Inside a robot's forearm, 300 a year, a gear wheel at the elbow must drive a splined socket near the wrist through one long link that turns at up to 3,000 rpm and carries 5 N m at peak. From the wheel's shoulder, the socket's shoulder lies 960 mm ahead; both ends offer a Ø24.9 spigot 12 mm long, in weldable steel, and the bearings that hold the assembled shaft sit at −33 and 1,024 mm. Another shaft turns round it at a different speed, with a bore of Ø32 up to 45 mm and Ø36 beyond.

Whirling decides this part, not torque. With 1,057 mm between bearings, the first whirling speed depends on the radius of gyration: the further the metal lies from the axis, the better.

A solid Ø28 bar has a radius of gyration of 7 mm and would whirl near 3,050 rpm, too close to 3,000. A Ø28 tube with a 1.5 mm wall has 9.4 mm and whirls at about 4,100 rpm, a margin of 1.4. Its shear stress at 5 N m is 5,000 ÷ 1,570 mm³, about 3 MPa.

The outside can't grow much. At Ø28 it clears the Ø32 bore by 2 mm all round, which leaves room for some bow.

So the part is plain S355 tube, sawn square to 960 mm. The Ø25 bore slips over both spigots with 0.1 mm of play, and the ends butt against the shoulders for welding. After welding, the shaft is straightened and balanced.

The part in FreeCAD (millimetres):

```python
"""Twist shaft."""

import FreeCAD as App
import Part
from FreeCAD import Vector

FOREARM_LENGTH = 1330
TWIST_STAGE = {"bearing": "6906", "seat": 166, "seal": (30, 42, 7), "tube": (28, 1.5)}
SEAL_GAP = 5
WELD_NECK = 17
TWIST_QUILL_END = 164
BEARINGS = {"6906": (30, 47, 9)}


def seal_end(stage):
    return stage["seat"] + BEARINGS[stage["bearing"]][2] + SEAL_GAP + stage["seal"][2]


TWIST_WELD = TWIST_QUILL_END + 2


def plain_ring(bore, outside, width):
    return Part.makeCylinder(outside / 2, width).cut(Part.makeCylinder(bore / 2, width))


stage = TWIST_STAGE

(d, wall), (start, end) = stage["tube"], (seal_end(stage) + WELD_NECK, FOREARM_LENGTH - TWIST_WELD)

result = plain_ring(d - 2 * wall, d, end - start)
Part.show(result)
```
